This part closes the gear room behind a robot's elbow and carries the three wrist motors. Depths run rearward from the housing's joint face. Positions (across, up) are from the forearm's axis.

- Housing outline: 332 mm wide, 345 high, narrowing to 148 at the bottom.
- Housing dowels Ø8 at (±45, 135). M8 threads at (0, 148), (±95, 123), (±95, -13) and (±51.3, -161.3).
- Motors: 10.5 kg, 130 mm square, 12 mm flange, Ø110 pilot, four M8 on Ø145. Two sit at (±95.3, 55), depth 18 mm; one at (0, -110), depth 136 mm.
- The lower motor's pinion runs in a 55 x 90 x 18 mm bearing at 17 to 35 mm depth.
- Each motor leaves rearward with its pinion, up to Ø84; the lower one brings its bearing with it.
- Motor peak torque 24 N m. Gear centres must hold.
- Grease inside, dusty plant outside; 400 a year.

The motor faces set the form: an 18 mm plate for the upper two, and a hollow tower, 138 mm square, that carries the lower one 118 mm further back. A tower on a plate suits a sand casting at this volume, and A356 pours and mills easily. The joint face and motor faces are milled flat. Liquid gasket seals them, and also the upper motors' screws, as two of their threads open into the gear room.

The upper motors' Ø110 pilots are bored right through the plate, so their pinions pass freely. At the foot of the tower a Ø90 seat takes the pinion's bearing. The tower is wider behind it, so the bearing slides in and out with the motor.

Gear centres depend on where the cover sits. Two reamed holes of 8.03 mm slide over the housing's dowels. Five M8 screws sit in counterbores. At the bottom, the lower motor's own two lower screws run the length of the tower into the housing and clamp motor and cover together. The other motor screws have 13 mm of thread in the aluminium, 1.6 diameters.

The part in build123d (millimetres):

```python
"""Gear cover. Rearward is -x: the housing's joint face is at x = -117, and the forearm's axis at y = 0, z = 185."""

import math
from typing import NamedTuple
from build123d import *

FORE_Z = 185  # height of the forearm's axis over the origin
STOCK = 3  # machining stock on castings
DRAFT = math.tan(math.radians(1.2))
LEAD = 0.8  # lead-in chamfer of seats and shaft ends
REAMING = 0.3  # left in a drilled hole
DOWEL_SLIP = {8: 8.03, 16: 16.03}  # stock oversize reamers for the piece that is pushed over two pressed-in dowels
METRIC = {3: (0.5, 3.4, 5.5, 2.5, 6.5), 4: (0.7, 4.5, 7, 3, 8), 5: (0.8, 5.5, 8.5, 4, 10), 6: (1, 6.6, 10, 5, 11), 8: (1.25, 9, 13, 6, 15),
          10: (1.5, 11, 16, 8, 18), 12: (1.75, 13.5, 18, 10, 20), 16: (2, 17.5, 24, 14, 26), 20: (2.5, 22, 30, 17, 33)}
WAYS = {"+X": ((1, 0, 0), (0, 1, 0)), "-X": ((-1, 0, 0), (0, -1, 0)), "+Y": ((0, 1, 0), (1, 0, 0)),
        "-Y": ((0, -1, 0), (1, 0, 0)), "+Z": ((0, 0, 1), (1, 0, 0)), "-Z": ((0, 0, -1), (1, 0, 0))}
CUT = Mode.SUBTRACT


def facing(way, x=0, y=0, z=0):
    """The plane through a point that looks that way."""
    return Plane((x, y, z), x_dir=WAYS[way][1], z_dir=WAYS[way][0])


def polar(radius, angle):
    return radius * math.cos(math.radians(angle)), radius * math.sin(math.radians(angle))


def ring(circle, count, first=0, without=()):
    """Spots on a bolt circle."""
    return [polar(circle / 2, first + 360 * k / count) for k in range(count) if k not in without]


def oblong(u0, u1, v0, v1, radius):
    return [(u0, v0, radius), (u1, v0, radius), (u1, v1, radius), (u0, v1, radius)]


def outline(points, inset=0.0):
    """A face through corners (u, v, radius), counter-clockwise. inset moves all sides in, or each by its own amount."""
    count = len(points)
    insets = inset if isinstance(inset, list) else [inset] * count
    spots = [Vector(p[0], p[1]) for p in points]
    runs = [(spots[(k + 1) % count] - spots[k]).normalized() for k in range(count)]
    arcs = []
    for k in range(count):
        a, b = runs[k - 1], runs[k]
        turn = math.atan2(a.cross(b).Z, a.dot(b))
        tip = spots[k] + (b * insets[k - 1] - a * insets[k]) / math.sin(turn)
        radius = max(points[k][2] - math.copysign(1, turn) * min(insets[k - 1], insets[k]), 1)
        leg = radius * math.tan(abs(turn) / 2)
        arcs.append((tip - a * leg, tip + (b - a).normalized() * (math.hypot(leg, radius) - radius), tip + b * leg))
    return Face(Wire([edge for k in range(count) for edge in (Edge.make_line(arcs[k - 1][2], arcs[k][0]), Edge.make_three_point_arc(*arcs[k]))]))


def slab(points, plane, *levels, edge=0):
    """An outline carried through levels (height, inset), which give it its draft; edge rounds the last one."""
    levels = [level if isinstance(level, tuple) else (level, 0) for level in levels]
    with BuildPart() as body:
        if len(levels) == 2 and levels[0][1] == levels[1][1]:
            extrude(plane.offset(levels[0][0]) * outline(points, levels[0][1]), amount=levels[1][0] - levels[0][0], dir=plane.z_dir)
        else:
            loft([plane.offset(height) * outline(points, inset) for height, inset in levels], ruled=True)
        if edge:
            fillet(body.edges().group_by(Axis(plane.origin, plane.z_dir))[-1 if levels[-1][0] > levels[0][0] else 0], edge)
    return body.part


def drafted(points, plane, start, end, edge=0):
    """An outline drawn from the parting at start to end."""
    return slab(points, plane, start, (end, abs(end - start) * DRAFT), edge=edge)


def spun(points, plane=Plane.XY):
    """A section (radius, height, corner radius if any) revolved about the plane's normal."""
    with BuildPart() as body:
        with BuildSketch(Plane.XZ) as section:
            with BuildLine():
                Polyline(*[p[:2] for p in points], close=True)
            make_face()
            for p in points:
                if len(p) > 2:
                    fillet(section.vertices().sort_by_distance(p[:2])[0], p[2])
        revolve(axis=Axis.Z)
    return plane * body.part


def drum(plane, d, start, end, d_end=None):
    """A cylinder or cone along the plane's normal."""
    return spun([(0, start), (d / 2, start), ((d_end or d) / 2, end), (0, end)], plane)


class Seat(NamedTuple):
    """A milled round seat or face with its floor on a plane. rough: the hole that is already there; lead: its mouth is chamfered; spigot: left standing in it."""
    at: Plane
    d: float
    depth: float
    rough: float = 0
    lead: bool = True
    spigot: float = 0

    def solids(self):
        r, top = self.d / 2, self.depth
        if self.spigot:
            s = self.spigot / 2
            return [spun([(s, 0), (r, 0), (r, top + 0.5), (s - LEAD - 0.5, top + 0.5), (s, top - LEAD)], self.at)]
        mouth = [(r, top - LEAD), (r + LEAD + 0.5, top + 0.5), (0, top + 0.5)] if self.lead else [(r, top), (0, top)]
        return [spun([(0, 0), (r, 0), *mouth], self.at)]


class Flat(NamedTuple):
    """A milled face or pocket of any outline, with its floor on a plane."""
    at: Plane
    points: list
    depth: float

    def solids(self):
        return [slab(self.points, self.at, 0, self.depth)]


class Holes(NamedTuple):
    """Like holes drilled into a plane. thread: tapped so deep, at that pitch; sink: a counterbore (d, height) that stands on the plane; flat: without a point."""
    at: Plane
    spots: list
    d: float
    depth: float
    thread: float = 0
    sink: tuple = ()
    reamed: bool = False
    pitch: float = 0
    flat: bool = False

    def drill(self):
        return round(self.d - self.pitch - REAMING * self.reamed, 1)

    def places(self, height=0):
        return [self.at.location * Pos(u, v, height) for u, v in self.spots]

    def solids(self):
        r = self.d / 2
        core = self.drill() / 2
        point = [(0, -self.depth - (0 if self.flat else 0.6 * core)), (core, -self.depth)]
        step = [(core, -self.thread), (r, -self.thread)] if self.thread else [(r, -self.depth)] * self.reamed
        mouth = [(self.sink[0] / 2, 0), (self.sink[0] / 2, self.sink[1]), (0, self.sink[1])] if self.sink else [(0, 0)]
        hole = spun([*point, *step, (r, 0), *mouth])
        return [place * hole for place in self.places()]


CENTRE = [(0, 0)]


def reamed(at, spots, d, depth, flat=False):
    return Holes(at, spots, d, depth, reamed=True, flat=flat)


def tapped(at, spots, m, thread, fine=0):
    pitch = fine or METRIC[m][0]
    return Holes(at, spots, m, thread + 2.5 * pitch, thread, pitch=pitch)


def clear(at, spots, m, depth, sunk=0):
    return Holes(at, spots, METRIC[m][1], depth, sink=(METRIC[m][4], sunk) if sunk else ())


def machine(cuts):
    """Takes seats, flats and holes out of the piece that is being built."""
    for drilled in (False, True):
        if solids := [solid for cut in cuts.values() if isinstance(cut, Holes) == drilled for solid in cut.solids()]:
            add(solids, mode=CUT)


ELBOW_BACK = -117
GEAR_CASE = [(-74, 2, 16), (74, 2, 16), (74, 120, 20), (112, 164, 20), (166, 164, 16), (166, 315, 22), (0, 350, 150), (-166, 315, 22),
             (-166, 164, 16), (-112, 164, 20), (-74, 120, 20)]


class Motor(NamedTuple):
    name: str
    square: float
    flange: float
    pilot: float
    circle: float
    screw: int
    shaft: int
    shaft_length: float
    brake: float  # where the stator ends and the brake begins
    encoder: float
    encoder_d: float
    length: float
    sockets: tuple  # heights of the power and the encoder socket

    def holes(self):
        return clear(Plane.XY.offset(self.flange), ring(self.circle, 4, 45), self.screw, self.flange)

    def end_hole(self):
        return tapped(facing("-Z", z=-self.shaft_length), CENTRE, 8, 22)

    def section(self):
        half, notch = self.square / 2 - 2, polar(self.circle / 2, 45)[0] - METRIC[self.screw][4] / 2 - 1
        corner = [(half, notch - 6, 4), (notch, notch, 12), (notch - 6, half, 4)]
        return [(u * c - v * s, u * s + v * c, r) for c, s in ((1, 0), (0, 1), (-1, 0), (0, -1)) for u, v, r in corner]


WRIST_MOTOR = Motor("AC servo motor 400 V 2.5 kW, 12 N m, 130 flange, with oil seal, 24 V brake, absolute encoder and angle connectors", 130, 12, 110, 145, 8, 24, 50, 145, 225, 86, 298, (75, 172))
WRIST_MODULE = 2
WRIST_TEETH = {4: (30, 80), 5: (35, 75), 6: (40, 70)}  # stepped, so that each motor's pinion passes outside the wheels behind its own
MOTOR_RADIUS = WRIST_MODULE * sum(WRIST_TEETH[4]) / 2
COVER_X, TOWER_X = -135, -253
WRIST_MOTORS = {4: (COVER_X, 30), 5: (COVER_X, 150), 6: (TOWER_X, 270)}  # flange, and angle round the forearm seen from behind


def wrist_motor_seat(axis):
    x, angle = WRIST_MOTORS[axis]
    u, v = polar(MOTOR_RADIUS, angle)
    return facing("-X", x, -u, FORE_Z + v)


ELBOW_REAR = facing("-X", ELBOW_BACK, 0, FORE_Z)
COVER_SPOTS = [(0, 148), (95, 123), (-95, 123), (95, -13), (-95, -13)]
COVER_DOWELS = [(45, 135), (-45, 135)]
LONG_SPOTS = [(u, v - MOTOR_RADIUS) for u, v in WRIST_MOTOR.holes().spots[2:]]  # the lower motor's lower screws hold the cover too
GEAR_COVER_CUTS = {
    "joint face": Flat(facing("+X", ELBOW_BACK), oblong(-175, 175, -5, 355, 5), STOCK),
    "upper motor face": Flat(facing("-X", COVER_X), oblong(-175, 175, 160, 355, 1), STOCK),
    "lower motor face": Flat(facing("-X", TOWER_X), oblong(-75, 75, 0, 150, 5), STOCK),
    **{f"J{axis} motor pilot": Seat(wrist_motor_seat(axis).offset(-18.5), WRIST_MOTOR.pilot, 18.5, 100) for axis in (4, 5)},
    **{f"J{axis} motor screws": tapped(wrist_motor_seat(axis), WRIST_MOTOR.holes().spots, 8, 21) for axis in (4, 5)},
    "J6 motor pilot": Seat(wrist_motor_seat(6).offset(-5), WRIST_MOTOR.pilot, 5, 96),
    "J6 motor screws": tapped(wrist_motor_seat(6), WRIST_MOTOR.holes().spots[:2], 8, 16),
    "pinion bearing seat": Seat(facing("+X", -152, 0, FORE_Z - MOTOR_RADIUS), 90, 35, 82),
    "screws": clear(ELBOW_REAR.offset(8), COVER_SPOTS, 8, 12, 11),
    "long screws, rear": clear(facing("-X", TOWER_X, 0, FORE_Z), LONG_SPOTS, 8, 70),
    "long screws, front": clear(facing("+X", ELBOW_BACK, 0, FORE_Z), LONG_SPOTS, 8, 70),
    "dowels": reamed(facing("+X", ELBOW_BACK, 0, FORE_Z), COVER_DOWELS, DOWEL_SLIP[8], 22),
}


def gear_cover_skin():
    z = FORE_Z - MOTOR_RADIUS
    with BuildPart() as skin:
        add(drafted(GEAR_CASE, Plane.YZ, ELBOW_BACK + STOCK, COVER_X - STOCK))
        add(drafted(oblong(-69, 69, z - 69, z + 69, 20), Plane.YZ, COVER_X, TOWER_X - STOCK))
        for axis in (4, 5):
            add(drum(wrist_motor_seat(axis), 100, -24, 6, 103), mode=CUT)
        add(spun([(0, -142), (41, -142), (42, -108), (47, -102), (50, 6), (0, 6)], wrist_motor_seat(6)), mode=CUT)
    return skin.part


with BuildPart() as cover:
    add(gear_cover_skin())
    machine(GEAR_COVER_CUTS)

result = cover.part
```
